An intermediate shaft links the two stages of a wheel drive that runs in grease. Positions are from the case's middle, outward positive. It turns in two 6201 bearings (12 × 32 × 10 mm), which fill −42 to −32 mm and 32 to 42 mm, and is fitted through the inboard bearing's 32 mm bore. A bronze worm wheel with a 15 mm bore, from −7 to 27 mm, drives it by a 5 × 5 × 32 mm key; a loose sleeve fills 27 to 32 mm. The shaft drives a 43-tooth gear of module 1.5, 67.5 mm over the tips, on an axis 45.75 mm away, at 43:18. They mesh over about 8 mm, between −26.5 and −17.5 mm. That gear can slide outward, up to the worm wheel, must run free there, and then slides back in. Peak torque is 19.7 N m. Yearly need: ten.

Eighteen teeth of module 1.5 have a root diameter of only 23.25 mm. A separate pinion on a 15 mm seat would keep under 2 mm above its keyway, so the teeth are cut into the shaft itself.

At 19.7 N m they carry 1,460 N, or about 395 MPa at the root over 8 mm. That calls for 16MnCr5, turned, hobbed, case-hardened and ground. The tips measure 30 mm and pass through the 32 mm bore.

Between teeth and worm wheel the shaft is 21 mm thick. This is below the tooth roots, so the hob runs out freely, and the disengaged gear turns past it with 1.5 mm to spare. Its end is also the worm wheel's shoulder. The teeth are chamfered by 0.8 mm at the end where the gear slides back in.

The outboard bearing seat starts at 31.5 mm, half a millimetre inside the sleeve, so the bearing presses on the sleeve and not on a step of the shaft.

The model, in FreeCAD:

```python
"""Pinion shaft."""

import FreeCAD as App
import Part
from FreeCAD import Vector
from math import acos, atan, cos, degrees, pi, radians, sin, tan

K5 = 0.01
KEY_W = 5
KEY_DEEP = 3
WHEEL_HALF = 7
MODULE = 1.5
PINION_TEETH = 18
BACKLASH = 0.12
ROOM_HALF = 32
PINION_SEAT = 15
PINION_FACE = (-27.5, -17.5)
PINION_OD = MODULE * (PINION_TEETH + 2)
PINION_SHAFT = [(12 + K5, -42, 0.5), (12 + K5, -ROOM_HALF), (18, -ROOM_HALF), (18, PINION_FACE[0]), (PINION_OD, PINION_FACE[0]), (PINION_OD, PINION_FACE[1], 0.8), (21, PINION_FACE[1]), (21, -WHEEL_HALF),
                (PINION_SEAT - 0.02, -WHEEL_HALF), (PINION_SEAT - 0.02, 31.5, 0.5), (12 + K5, 31.5), (12 + K5, 42, 0.5)]
PINION_KEY = (-5.5, 26.5)
AXIS = Vector(0, 0, 1)


def polar(r, angle):
    return Vector(r * cos(radians(angle)), r * sin(radians(angle)), 0)


def chamfered(line):
    """The points of a turned contour, with its chamfers broken."""
    ends = (line[0][0] - 9, line[0][1]), (line[-1][0] - 9, line[-1][1])
    row, points = [ends[0], *line, ends[1]], []
    for before, corner, after in zip(row, row[1:], row[2:]):
        if len(corner) == 2:
            points.append(corner)
            continue
        for other in (before, after):
            way = Vector((other[0] - corner[0]) / 2, other[1] - corner[1], 0).normalize() * corner[2]
            points.append((corner[0] + 2 * way.x, corner[1] + way.y))
    return points


def half_section(outside):
    """What is revolved about z."""
    back = [(0, outside[-1][1]), (0, outside[0][1])]
    points = [Vector(d / 2, 0, z) for d, z in chamfered(outside) + back]
    return Part.Face(Part.makePolygon(points + points[:1]))


def flank(module, teeth, backlash, helix=0, tip=1, root=1.25, steps=6):
    """Radius and half angle (degrees) along an involute flank of 20 degrees, from root to tip."""
    pitch, pressure = module * teeth / 2 / cos(radians(helix)), atan(tan(radians(20)) / cos(radians(helix)))
    base, low, high = pitch * cos(pressure), pitch - root * module, pitch + tip * module
    at_base = pi / 2 / teeth - backlash / 2 / pitch + tan(pressure) - pressure
    radii = [max(base, low) + (high - max(base, low)) * k / (steps - 1) for k in range(steps)]
    return [(low, degrees(at_base))] * (low < base) + [(r, degrees(at_base - tan(a := acos(min(base / r, 1))) + a)) for r in radii]


def spline(points):
    curve = Part.BSplineCurve()
    curve.interpolate(points)
    return curve.toShape()


def toothed(side, teeth, z):
    """A wheel's outline at height z from one flank, with a tooth on the x axis."""
    up, down = [polar(r, -a) for r, a in side], [polar(r, a) for r, a in side]
    tooth = [
        spline(up),
        Part.Arc(up[-1], Vector(side[-1][0], 0, 0), down[-1]).toShape(),
        spline(down),
        Part.Arc(down[0], polar(side[0][0], 180 / teeth), polar(side[0][0], 360 / teeth - side[0][1])).toShape(),
    ]
    edges = [edge.rotated(Vector(0, 0, 0), AXIS, 360 * k / teeth) for k in range(teeth) for edge in tooth]
    return Part.Face(Part.Wire(edges)).translated(Vector(0, 0, z))


def keyseat(seat, span):
    x, r = seat / 2 - KEY_DEEP, KEY_W / 2
    low, high = span[0] + r, span[1] - r
    return Part.Face(Part.Wire([
        Part.LineSegment(Vector(x, r, low), Vector(x, r, high)).toShape(),
        Part.Arc(Vector(x, r, high), Vector(x, 0, span[1]), Vector(x, -r, high)).toShape(),
        Part.LineSegment(Vector(x, -r, high), Vector(x, -r, low)).toShape(),
        Part.Arc(Vector(x, -r, low), Vector(x, 0, span[0]), Vector(x, r, low)).toShape(),
    ]))


def tooth_chamfer(d, z, size, way):
    """What is turned off the ends of teeth that run from z along way."""
    points = [Vector(d / 2 - size - 0.2, 0, z - way * 0.2), Vector(d / 2 + 0.2, 0, z - way * 0.2), Vector(d / 2 + 0.2, 0, z + way * (size + 0.2))]
    return Part.Face(Part.makePolygon(points + points[:1]))


shaft = half_section([p for p in PINION_SHAFT if p[0] != PINION_OD]).revolve(Vector(0, 0, 0), AXIS, 360)
pinion = toothed(flank(MODULE, PINION_TEETH, BACKLASH), PINION_TEETH, PINION_FACE[0]).extrude(Vector(0, 0, PINION_FACE[1] - PINION_FACE[0]))
shaft = shaft.fuse(pinion).removeSplitter()
shaft = shaft.cut(tooth_chamfer(*PINION_SHAFT[5], -1).revolve(Vector(0, 0, 0), AXIS, 360))
shaft = shaft.cut(keyseat(PINION_SEAT, PINION_KEY).extrude(Vector(KEY_W, 0, 0)))

result = shaft.removeSplitter()
Part.show(result)
```
